A folding drone arm is kept up on the ground by a hand-turned knob on the hub's top plate. The knob swings 60° about a shoulder screw, 5 mm in diameter, whose head seats on a 1.8 mm spring washer 17 mm above the plate. The arm's 6 mm steel stud stands 21.4 mm outward of that screw at the plate's surface, leans inward by 8° and ends 9 mm above the plate; a sagging arm moves it up to 2 mm outward. The stud is an eccentric with 0.8 mm of throw: at assembly it is turned until the closed cam takes up all play, and a set screw then holds it. Closing must pull it back and then hold about 50 N, with a click that vibration does not undo. The knob opens anticlockwise, seen from above. The plate offers an arc slot, 3.5 mm wide at 6.5 mm radius, to limit the swing; the centres of its round ends lie 142° and 238° anticlockwise from the stud. Two screw heads, 1.7 mm high, stand on the plate 12.5 mm to either side of the shoulder screw, and under the knob's outer end the raised arm's root reaches 3.2 mm above the plate. It is worked with cold fingers, outdoors, and 360 are needed a year.

The job is a cam with a catch. Its groove and the slot round its spring finger open downward and its grips upward, so in a mould only the finger's nose would need a slide. But at 360 a year a mould is slow to pay, so I sinter it from PA12 and dye it red, so that an open lock is seen.

- The groove's outer wall first meets the stud on a 16° ramp, which gathers most of the 2 mm of sag, then on a 5° cam. The shallow cam pulls hard for little effort and does not slip back under 50 N.
- That wall leans with the stud, so contact is a line and not a point.
- A finger 2.2 mm thick and 14.5 mm long bends by about 0.5 mm and snaps behind the stud, which the arm's weight keeps on the groove's outer wall. That is the click.
- The bore runs on 15.2 mm of the shoulder, which keeps the knob from tipping when the stud pulls on one side. Sintering does not hold its 0.1 mm of play, so it is reamed to 5.1 mm.
- A lug 2 mm deep runs in the plate's slot and ends the swing both ways.
- Three shallow grooves on the sloping top give grip.

The model, in FreeCAD:

```python
"""Lock knob. Its groove closes over the stud on the arm root and draws the arm up against its stop."""

import math
import FreeCAD as App
import Part
from FreeCAD import Vector

PLATE_T, HUB_GAP = 3, 41
DECK_H = HUB_GAP + PLATE_T
PIN_R = 168
PIN_H = 11
DIHEDRAL = 8
ROOT_TOP = 33
STUD_D, STUD_L, STUD_X, STUD_DEPTH = 6, 16, 0, 6.5
KNOB_R = 142
KNOB_BOSS_D = 17
KNOB_LUG_R, KNOB_LUG_W, KNOB_LUG_ARC = 6.5, 3, 40
SHOULDER_D = 5
SHOULDER_L = 20
KNOB_REACH, KNOB_UNDER, KNOB_TOP, KNOB_SPRING_L = 32, 4.5, 24, 1.8
KNOB_FLOOR = SHOULDER_L - PLATE_T - KNOB_SPRING_L
KNOB_CAM = [(10, -0.03), (0, -0.03), (-10, 0.35), (-24, 2), (-40, 2)]  # bearing, gap from the stud: a 16 degree ramp, then a 5 degree cam
KNOB_SKIRT = (27.5, -22, 1.8)  # the lip's end, which carries the ramp: reach, bearing, radius
DETENT = (14.2, 16.4, -4.6, 0.4)
DETENT_ROOT = 19
DETENT_NOSE, DETENT_NOSE_R = Vector(16.2, -2.35, 6.3), 1.8


def polar(r, degrees, centre=Vector(0, 0, 0)):
    return centre + Vector(r * math.cos(math.radians(degrees)), r * math.sin(math.radians(degrees)), 0)


def arc(a, b, c):
    return Part.Arc(a, b, c).toShape()


def taper(a, ra, b, rb):
    """Two circles and their tangents."""
    way = math.degrees(math.atan2(b.y - a.y, b.x - a.x))
    open_by = math.degrees(math.acos((ra - rb) / a.distanceToPoint(b)))
    return Part.Face(Part.Wire([
        arc(polar(ra, way + open_by, a), polar(-ra, way, a), polar(ra, way - open_by, a)),
        Part.makeLine(polar(ra, way - open_by, a), polar(rb, way - open_by, b)),
        arc(polar(rb, way - open_by, b), polar(rb, way, b), polar(rb, way + open_by, b)),
        Part.makeLine(polar(rb, way + open_by, b), polar(ra, way + open_by, a)),
    ]))


def pad(face, low, high):
    """Extrudes a face from low to high along z."""
    return face.translated(Vector(0, 0, low)).extrude(Vector(0, 0, high - low))


def block(x0, x1, y0, y1, z0, z1, radius=0):
    box = Part.makeBox(x1 - x0, y1 - y0, z1 - z0, Vector(x0, y0, z0))
    if radius:
        upright = [e for e in box.Edges if abs(e.CenterOfMass.z - (z0 + z1) / 2) < 1e-6]
        box = box.makeFillet(radius, upright)
    return box


STUD_PLACE = App.Placement(Vector(PIN_R - KNOB_R, 0, PIN_H - DECK_H), App.Rotation(Vector(0, 1, 0), -DIHEDRAL))
STUD_TIP = STUD_PLACE.multVec(Vector(STUD_X, 0, ROOT_TOP - STUD_DEPTH + STUD_L))
GROOVE_TOP = STUD_TIP.z + 0.8


def knob_groove(z):
    """The groove's section at a height; its outer wall leans with the stud."""
    lean = math.radians(DIHEDRAL)
    inner, outer = STUD_TIP.x - STUD_D / 2 - 0.4, STUD_TIP.x + (STUD_TIP.z - z) * math.tan(lean) + STUD_D / 2 / math.cos(lean)
    (first, first_gap), (last, last_gap) = KNOB_CAM[0], KNOB_CAM[-1]
    c = Vector(0, 0, z)
    edges = []
    for (a, gap_a), (b, gap_b) in zip(KNOB_CAM, KNOB_CAM[1:]):
        edges.append(arc(polar(outer + gap_a, a, c), polar(outer + (gap_a + gap_b) / 2, (a + b) / 2, c), polar(outer + gap_b, b, c)))
    edges.append(Part.makeLine(polar(outer + last_gap, last, c), polar(inner, last, c)))
    edges.append(arc(polar(inner, last, c), polar(inner, 0, c), polar(inner, first, c)))
    edges.append(Part.makeLine(polar(inner, first, c), polar(outer + first_gap, first, c)))
    return Part.Wire(edges)


def knob_lug():
    """A round-ended slot along an arc."""
    start, end = 180 - KNOB_LUG_ARC, 180
    middle, half = (start + end) / 2, KNOB_LUG_W / 2
    inner, outer = KNOB_LUG_R - half, KNOB_LUG_R + half
    return Part.Face(Part.Wire([
        arc(polar(outer, start), polar(outer, middle), polar(outer, end)),
        arc(polar(outer, end), polar(half, end + 90, polar(KNOB_LUG_R, end)), polar(inner, end)),
        arc(polar(inner, end), polar(inner, middle), polar(inner, start)),
        arc(polar(inner, start), polar(half, start - 90, polar(KNOB_LUG_R, start)), polar(outer, start)),
    ]))


(x0, x1, y0, y1), (reach, bearing, radius), nose = DETENT, KNOB_SKIRT, Vector(KNOB_REACH - 6, 0, 0)
slope = App.Placement(Vector(8, 0, KNOB_TOP), App.Rotation(Vector(0, 1, 0), math.degrees(math.atan2(5, KNOB_REACH - 8))))

part = pad(taper(Vector(0, 0, 0), KNOB_BOSS_D / 2, nose, 6), KNOB_UNDER, KNOB_TOP)
part = part.cut(block(-30, 40, -30, 30, 0, 30).transformed(slope.toMatrix()))
part = part.fuse(pad(taper(nose, 5, polar(reach, bearing), radius), KNOB_UNDER, GROOVE_TOP + 2)).removeSplitter()
part = part.fuse(Part.makeCylinder(KNOB_BOSS_D / 2, KNOB_UNDER)).removeSplitter()
part = part.fuse(pad(knob_lug(), 0, -2)).removeSplitter()
part = part.cut(block(x0 - 1.3, x1 + 2.2, y0 - 0.8, y1 + 0.8, KNOB_UNDER, DETENT_ROOT))
part = part.fuse(block(*DETENT, KNOB_UNDER, DETENT_ROOT)).removeSplitter()
part = part.cut(Part.makeLoft([knob_groove(KNOB_UNDER - 1), knob_groove(GROOVE_TOP)], True, True))
part = part.fuse(Part.makeSphere(DETENT_NOSE_R - 0.02, DETENT_NOSE)).removeSplitter()
part = part.cut(Part.makeCylinder((SHOULDER_D + 0.1) / 2, KNOB_FLOOR))
part = part.cut(Part.makeCylinder(5, KNOB_TOP - KNOB_FLOOR, Vector(0, 0, KNOB_FLOOR)))
for x in (0.5, 7, 13.5):
    part = part.cut(block(x, x + 5, -3.8, 3.8, -1, 1, 1.2).transformed(slope.toMatrix()))

result = part.removeSplitter()
Part.show(result)
```
